Inside a 630 kVA transformer the three 400 V windings meet at a star point, from which the neutral leaves. This part joins them.

- Three copper leads, 40 x 8 mm, rise from the windings with their middles at 0, 390 and 780 mm. The neutral lead, of the same section, starts at 195 mm.
- The broad faces of all four lie in one plane. Each offers 40 mm of its length for the joint.
- The phase leads pass in front, 19 mm from that plane. At least 10 mm of oil must stay between.
- Any stretch of the part may carry 909 A without a break. The windings, in the same oil, run at 2.7 A/mm2.
- The joints are never undone.
- 300 a year.

A straight bar does this job, since all four leads offer their faces in one plane. I take copper ETP flat bar, 40 x 8 mm, and saw it to 820 mm, so it ends flush with the outer edges of the outer leads.

The section is 320 mm2, and 909 A through it is 2.8 A/mm2, close to what the windings run at in the same oil. Thickness is limited by the phase leads: 8 mm leaves 11 mm of oil, while 10 mm would leave 9 and break the limit.

At 40 mm high the bar covers the whole length offered by each lead. Every lap is 40 x 40 mm. The current crosses it only in the weld along its edges, so each lap needs at least 80 mm of seam with a 4 mm throat: 320 mm2, or 2.8 A/mm2, as in the bar itself. The laps are welded, so the bar has no holes to narrow it and no bolts that could work loose where nobody can reach them. It stays bare, because the oil keeps air from the copper.

The model, in OpenSCAD:

```openscad
// Star bar. The origin is in the middle of its length, at the lead that the brief puts at 390 mm; the face on z = 0 lies on the leads.

$fn = 96;

LIMB_PITCH = 390;
LEAD_W = 40;
LEAD_T = 8;

width = 2 * LIMB_PITCH + LEAD_W;
height = LEAD_W;
thickness = LEAD_T;

translate([-width / 2, -height / 2, 0])
    cube([width, height, thickness]);
```
